End cap for a 25 mm air cylinder, 8 bar. The datum is the barrel's end face on the bore axis; "up" is toward the barrel's slot.

- Barrel: four M5 threads on a 27 mm square, 17 deep; an air duct of 3.5 mm, 16 below the axis.
- An insert in the bore has a flange 28 in diameter and 1.5 thick, flat at 11.8 below. It takes feed air on the axis and gives trapped air between radii 5.5 and 9.
- A steel band's tail, 8 wide, stands out 8 at height 11.6.
- One G1/8 port, on the side away from the carriage, joined to both bore and duct.
- Trapped air leaves past an adjusting needle: M4 x 0.5, head 5.5 in diameter with O-ring, waist 3.5 in diameter from 1.6 to 5.3 under the cap's side face as set, cone closing a 1.5 hole. It must not screw out.
- The outer face offers M5 mounting threads on the same square.
- A shock absorber's holder may push 2.2 kN on the lower inner edge.
- Room: 45 square, 30 long. 1,000 a year.

Crossing air ways decide the process: this is a 6061 block, 40 mm square and 22 mm long, milled and drilled.

The port is bored 22 mm deep, past the middle, where it meets a 6 mm feed hole on the axis. A slanted 3 mm hole joins it to the duct, which has a shallow sink for an O-ring. Bore and duct are then always connected.

The needle sits beside the port, 5 mm from the inner face, with its 1.5 mm seat 16 mm deep. A 1.5 mm hole from the inner face brings trapped air to it at radius 6.5. Another small hole takes a spring pin across the needle's waist, so it can't screw out.

The inner face has a recess with a flat for the flange and a 9.5 mm deep slot for the band's tail. Counterbores 14 mm deep hold long-headed M5 screws whose heads are tapped M5, so the fixing screws are also the mounting threads. The 8 mm left under each head carries the load.

CAD program (build123d, mm):

```python
"""Left cap."""

from build123d import *

CAP_L = 22
LEAD = 0.3  # lead-in at holes, and broken edges
CLEAR = {2.5: 2.9, 3: 3.4, 4: 4.5, 5: 5.5, 6: 6.6}
TIE = 13.5  # screw ports, on a 27 square
DUCT_Z = -16
CAP_W, CAP_R = 40, 4.5
TIE_SINK_D, TIE_SINK = 8.2, 14
PORT_D = 9.728
PORT_CORE = 8.8
PORT_X, PORT_Z = 13, 3.6
PORT_TAP, SECOND_PORT_DEEP = 8.5, 11
FEED_D, FEED_DEEP = 6, 15  # from the port to the insert in the bore
GALLERY_D, GALLERY_Z, GALLERY_PAST = 3.5, -6, 2  # D is only for a cap with a second port; here Z is the height of the slanted hole's upper end, and PAST how far the port's bore goes past the middle
SLANT_D = 3  # from the port's bore to the duct
DUCT_SINK_D, DUCT_SINK = 6, 0.8
NEEDLE_X, NEEDLE_Z = 5, -2.6
NEEDLE_BORE, NEEDLE_BORE_DEEP = 5.6, 9.1
NEEDLE_M, NEEDLE_PITCH, NEEDLE_TAP, NEEDLE_SEAT = 4, 0.5, 14.5, 16  # M4 x 0.5; depths
BLEED_D, BLEED_Y = 1.5, 6  # the needle's seat, and the way to it
STOP_PIN = (1.5, 8)
STOP_PIN_DRILL = 9.5
STOP_PIN_OFF = 2.6
TAIL_ROOM_W, TAIL_ROOM_Z, TAIL_ROOM_DEEP = 8, (11.2, 15.2), 9.5  # a slot with round ends for the inner band's tail
NEEDLE_WAIST = (-5.3, -1.6)
NEEDLE_SPARE = 1
STOP_PIN_Y = CAP_W / 2 + NEEDLE_WAIST[0] + NEEDLE_SPARE + STOP_PIN[0] / 2
FLANGE_D, FLANGE_T, FLANGE_FLAT, FLANGE_PLAY, RECESS_R = 28, 1.5, -11.8, 0.1, 2.2  # the flat clocks it in the cap
DOWN = (Align.CENTER, Align.CENTER, Align.MAX)
PLUS_X = (1, 0, 0)
MINUS_X = (-1, 0, 0)


def facing(at, way):
    """A place on a face, with z along its outward normal."""
    return Location(Plane(origin=at, z_dir=way))


def hole(d, depth, lead=0):
    """Cuts a hole below each active location, with a lead-in at its mouth."""
    Cylinder(d / 2, depth, align=DOWN, mode=Mode.SUBTRACT)
    if lead:
        Cone(d / 2, d / 2 + lead, lead, align=DOWN, mode=Mode.SUBTRACT)


SLANT_FROM, SLANT_TO = Vector(DUCT_SINK, 0, DUCT_Z), Vector(PORT_X, 0, GALLERY_Z)


def on_cap(x, z, side):
    """A place on the cap's +y face, or (side -1) half a turn about the bore from it."""
    return facing((x, side * CAP_W / 2, side * z), (0, side, 0))


def cap_recess():
    with BuildSketch() as recess:
        Circle(FLANGE_D / 2 + FLANGE_PLAY)
        with Locations((0, FLANGE_FLAT - FLANGE_PLAY)):
            Rectangle(CAP_W, CAP_W, align=(Align.CENTER, Align.MAX), mode=Mode.SUBTRACT)
        fillet(recess.vertices().group_by(Axis.Y)[0], RECESS_R)
    return recess.sketch


def cap_section():
    with BuildSketch() as section:
        RectangleRounded(CAP_W, CAP_W, CAP_R)
    return section.sketch


def tail_room():
    with BuildSketch() as room:
        with Locations((0, sum(TAIL_ROOM_Z) / 2)):
            SlotOverall(TAIL_ROOM_W + TAIL_ROOM_Z[1] - TAIL_ROOM_Z[0], TAIL_ROOM_Z[1] - TAIL_ROOM_Z[0])
    return room.sketch


def stop_pin_mouth(side):
    """On the cap's inner face, where the barrel covers it."""
    return facing((0, side * STOP_PIN_Y, side * (NEEDLE_Z - STOP_PIN_OFF)), MINUS_X)


side = -1
second_port = False

with BuildPart() as cap:
    extrude(Plane.YZ * cap_section(), CAP_L, dir=PLUS_X)
    chamfer(cap.edges().group_by(Axis.X)[0] + cap.edges().group_by(Axis.X)[-1], LEAD)
    with Locations(facing((CAP_L, 0, 0), PLUS_X)):
        with GridLocations(2 * TIE, 2 * TIE, 2, 2):
            hole(CLEAR[5], CAP_L)
            hole(TIE_SINK_D, TIE_SINK, LEAD)
    extrude(Plane.YZ * cap_recess(), FLANGE_T, dir=PLUS_X, mode=Mode.SUBTRACT)
    extrude(Plane.YZ * tail_room(), TAIL_ROOM_DEEP, dir=PLUS_X, mode=Mode.SUBTRACT)
    with Locations(facing((0, 0, 0), MINUS_X)):
        hole(FEED_D, FEED_DEEP)
    with Locations(stop_pin_mouth(side)):
        hole(STOP_PIN[0], STOP_PIN_DRILL, LEAD)
    with Locations(on_cap(PORT_X, PORT_Z, side)):
        hole(PORT_CORE, CAP_W / 2 + GALLERY_PAST)
        hole(PORT_D, PORT_TAP)
    with Locations(on_cap(NEEDLE_X, NEEDLE_Z, side)):
        hole(NEEDLE_BORE, NEEDLE_BORE_DEEP, LEAD)
        hole(NEEDLE_M, NEEDLE_TAP)
        hole(NEEDLE_M - NEEDLE_PITCH, NEEDLE_SEAT)
        hole(BLEED_D, CAP_W / 2)
    with Locations(facing((0, side * BLEED_Y, side * NEEDLE_Z), MINUS_X)):
        hole(BLEED_D, NEEDLE_X)
    if second_port:
        with Locations(on_cap(PORT_X, PORT_Z, -side)):
            hole(PORT_CORE, SECOND_PORT_DEEP)
            hole(PORT_D, PORT_TAP)
        with Locations(on_cap(PORT_X, -GALLERY_Z, -side)):
            hole(GALLERY_D, CAP_W / 2 + GALLERY_PAST)
    with Locations(facing((0, 0, DUCT_Z), MINUS_X)):
        hole(DUCT_SINK_D, DUCT_SINK)
    with Locations(facing(SLANT_TO, SLANT_TO - SLANT_FROM)):
        hole(SLANT_D, (SLANT_TO - SLANT_FROM).length + SLANT_D / 2)

result = cap.part
```
